- Covers the root of a robot's right arm and blends it into a round body.
- Datum: centre of the body's sphere; x right is negative, y to the rear, z up.
- Arm: a ball of radius 60 at (-237, -350, -173) swings 25 degrees up and down and carries a 14 mm stem forward. Under a child's pull it may shift 1 mm.
- Body: sphere of radius 390, with a 140 mm arm hole centred near (-234, -261, -171).
- Chest: a flat side wall at x -170, its front at y -373.
- Seal: a felt ring, 128 outside, 116.6 inside, 3 thick, between y -365 and -362.
- It goes on over the mounted arm, from the front.
- It carries no arm load, only visitors' hands. Fingers must not get in beside the ball.
- 1 a year.

The piece has to meet a sphere, a flat wall and a ball at once, and only one is needed. Printing in PA12 gives all three faces directly.

It is a tube of radius 81 on the arm's axis with 3 mm walls. Its front stands at y -374 with a 21 mm rounding. The lip is hollowed to radius 62 about the ball's centre. That leaves 2 mm all round: twice the ball's shift, and too little for a finger.

Behind the lip a 129 mm bore seats the felt ring. The felt touches the ball and so centres the fairing while its glue sets. Further back the bore widens to 156 and breaks through at x -170, where the chest wall closes it.

The back is cut to radius 390.25 for a 0.25 mm glue line on the body. Webs of 26 mm radius and a 14 mm blend carry the shape into chest and sphere.

CAD program (build123d, mm):

```python
"""Right fairing."""

import math
from functools import cache
from build123d import *

SPHERE_R, EQUATOR = 390, 850
BOND, SHELL_BOND = 0.08, 0.25                      # glue lines on the chest's flat wall and on the body's sphere
BLEND_SINK = 2                                     # the blend runs out so far under the body's face, and so ends bluntly
CHEST_W = 340
PRINT_WALL = 3
ARM_X, ARM_Y, ARM_Z = 237, -350, 677
FAIRING_R, FAIRING_Y, FAIRING_EDGE, FAIRING_BLEND, WEB_R, WEB_ANGLE = 81, -374, 21, 14, 26, 112
BALL_R = 60
BALL_PLAY = 2
FELT_Y = -365
FELT_D = 128
DOWN = (Align.CENTER, Align.CENTER, Align.MAX)


def polar(r, angles, centre=(0, 0)):
    return [(centre[0] + r * math.cos(math.radians(a)), centre[1] + r * math.sin(math.radians(a))) for a in angles]


def front(y):
    """The plane at y that looks forward; its coordinates are x, z."""
    return Plane.XZ.offset(-y)


def flank(x):
    """The plane at x that looks toward +x; its coordinates are y, z."""
    return Plane.YZ.offset(x)


def spots(plane, points, flip=False):
    """Places on a plane, with z along its normal or against it."""
    return [plane.location * Pos(*p) * Rot(180 * flip, 0, 0) for p in points]


def bore(places, d, depth):
    with Locations(*places):
        Cylinder(d / 2, depth, align=DOWN, mode=Mode.SUBTRACT)


def fairing_section():
    """The arm's tube, with the two webs that sweep into the chest's side."""
    axis = (ARM_X, ARM_Z - EQUATOR)
    below = lambda q: (q[0], 2 * axis[1] - q[1])
    (start,), (centre,) = polar(FAIRING_R, [WEB_ANGLE], axis), polar(FAIRING_R + WEB_R, [WEB_ANGLE], axis)
    middle, end = polar(WEB_R, [260, 220], centre)
    with BuildSketch(front(FAIRING_Y)) as section:
        with BuildLine():
            ThreePointArc(start, (ARM_X + FAIRING_R, axis[1]), below(start))
            ThreePointArc(start, middle, end)
            ThreePointArc(below(start), below(middle), below(end))
            Polyline(end, (CHEST_W / 4, end[1]), (CHEST_W / 4, below(end)[1]), below(end))
        make_face()
    return section.sketch


@cache
def make_left_fairing():
    """It is bonded once the arm is in, so that its felt ring centres it on the ball."""
    axis = spots(front(FELT_Y), [(ARM_X, ARM_Z - EQUATOR)])
    with BuildPart() as p:
        extrude(fairing_section(), -FAIRING_Y, dir=(0, 1, 0))
        fillet(p.edges().group_by(Axis.Y)[0].filter_by(GeomType.CIRCLE), FAIRING_EDGE)
        Sphere(SPHERE_R - BLEND_SINK, rotation=(0, 0, 90))
        split(bisect_by=flank(CHEST_W / 2 - 2))
        fillet(p.edges().filter_by(GeomType.BSPLINE).filter_by(lambda e: e.center().X > CHEST_W / 2 - 1), FAIRING_BLEND)
        Sphere(SPHERE_R + SHELL_BOND, rotation=(0, 0, 90), mode=Mode.SUBTRACT)
        split(bisect_by=flank(CHEST_W / 2 + BOND))
        bore(axis, FELT_D + 1, -FAIRING_Y)
        bore([axis[0] * Pos(0, 0, -12)], 2 * (FAIRING_R - PRINT_WALL), -FAIRING_Y)
        with Locations((ARM_X, ARM_Y, ARM_Z - EQUATOR)):
            Sphere(BALL_R + BALL_PLAY, mode=Mode.SUBTRACT)
    return p.part


part = make_left_fairing()

with BuildPart() as p:
    add(mirror(part, Plane.YZ, mode=Mode.PRIVATE))

result = p.part
```
